Under a driverless truck's skirt, a carrier holds the pressure-sensitive edge that runs round its rear and both sides. Positions are from the centre line (right positive) and the body's rear face (forward positive). The edge's upright backing strip, 30 mm high, follows the line (±614, 730), (±614, 12), (±239, -110), with corner radii of 34 and 164. The chassis, 95 mm above the floor, offers M8 threads at (±110, 30), (±515, 310) and (±515, 410), and M6 at (±542, 690). The drive wheel turns about (-260, 225) and sweeps a 164 mm radius at this level; a caster sweeps 125 mm about (310, 225). Two 80 mm spring pots at (440, 120) and (440, 330) dip to this level. A 10 mm tie plate lies under the chassis, out to ±489 and from 452 to 652 forward. Contact presses with up to 600 N. Build 100 a year.

The edge must stay in line all round, so I make the carrier in one piece: a flat U of 12 mm S235, cut from plate. Its outer rim is the backing strip's own line, and the strip is welded to it.

The side arms are 119 mm wide and run forward to 730. Their inner edges, at ±495, pass the tie plate with 6 mm to spare. The rear web reaches from -110 to 55, clear of the caster by 45 mm. The drive wheel needs more, so a 400 mm circle about its steering axis is cut from the web, 36 mm outside the tyre's sweep. The inner corners have a 60 mm radius, which passes the right rear spring pot with 15 mm to spare.

Eight clearance holes match the chassis threads. The screws go in from below, so a damaged bumper comes off as a unit with the truck raised. The two at the arms' front ends keep a side knock from bending the arms.

CAD program (build123d, mm):

```python
"""Bumper carrier."""

from functools import cache
from build123d import *

BOTH = (-1, 1)
CLEAR = {4: 4.5, 5: 5.5, 6: 6.6, 8: 9, 10: 11, 12: 13.5, 16: 17.5}  # ISO 273 medium clearance holes
HANGING = (Align.CENTER, Align.CENTER, Align.MAX)


def symmetric(*half):
    """A right half's corners, followed by their mirror images."""
    return [*half, *((-u, *rest) for u, *rest in reversed(half) if u)]


BODY_HALF, WALL = 545, 10
INNER_HALF = BODY_HALF - WALL
BUMPER_LUGS = [(-110, 30, 0), (110, 30, 0), *((s * (INNER_HALF - 20), y, 90) for s in BOTH for y in (310, 410))]  # x, y, turn
LEG_OUT = 595
LEG_T = 6
CHANNEL_W = 55
ROLLER_GAP = 10
MAST_HALF = 410
PLATE_T = 20
RAIL_X = MAST_HALF + PLATE_T + ROLLER_GAP + CHANNEL_W
DRIVE_X = -260
DRIVE_Y = 225
BUMPER_T, EDGE, BUMPER_FRONT = 12, (22, 30), 730
EDGE_RAIL = 8
BUMPER_FLANGE_T = 6
FLANGE_IN = EDGE[0] + EDGE_RAIL
BUMPER = [(650, BUMPER_FRONT), (650, -14, 70), (245, -146, 200)]
SOLE_X, BUMPER_TIP_Y = (LEG_OUT - LEG_T + RAIL_X) / 2, 690


def outline(*corners):
    """A face through corners (u, v); a third number is a radius, or a chamfer if it is negative."""
    with BuildSketch() as sketch:
        Polygon(*(corner[:2] for corner in corners), align=None)
        for u, v, *size in corners:
            if size and size[0]:
                vertex = sketch.vertices().sort_by_distance((u, v, 0))[0]
                fillet(vertex, size[0]) if size[0] > 0 else chamfer(vertex, -size[0])
    return sketch.sketch


def inset(path, depth, closed=False):
    """The path that runs to the left of this one, with its bends concentric."""
    points, moved = [Vector(*corner[:2]) for corner in path], []
    for k, here in enumerate(points):
        before = (here - points[k - 1]).normalized() if k or closed else None
        after = (points[(k + 1) % len(points)] - here).normalized() if k + 1 < len(points) or closed else before
        before = after if before is None else before
        normal = Vector(-before.Y - after.Y, before.X + after.X) / (1 + before.dot(after))
        radius = [max(r - depth if before.cross(after).Z > 0 else r + depth, 0) for r in path[k][2:]]
        moved.append((here.X + normal.X * depth, here.Y + normal.Y * depth, *radius))
    return moved


def pad(face, height, at=Location(), mode=Mode.ADD):
    extrude(at * face, height, dir=Plane(at).z_dir, mode=mode)


def holes(diameter, places, depth=None):
    """Through holes, or holes that go down from each place by depth."""
    with Locations(*places):
        Hole(diameter / 2) if depth is None else Cylinder(diameter / 2, depth, align=HANGING, mode=Mode.SUBTRACT)


def bumper_path(depth=0):
    return inset(symmetric(*BUMPER)[::-1], depth)


@cache
def make_bumper_carrier():
    front = BUMPER_FRONT
    with BuildPart() as part:
        pad(outline(*bumper_path(FLANGE_IN + BUMPER_FLANGE_T), (RAIL_X, front), (RAIL_X, 55, 60), (-RAIL_X, 55, 60), (-RAIL_X, front)), BUMPER_T)
        holes(400, [(DRIVE_X, DRIVE_Y)])
        holes(CLEAR[8], [lug[:2] for lug in BUMPER_LUGS])
        holes(CLEAR[6], [(s * SOLE_X, BUMPER_TIP_Y) for s in BOTH])
    return part.part


result = make_bumper_carrier()
```
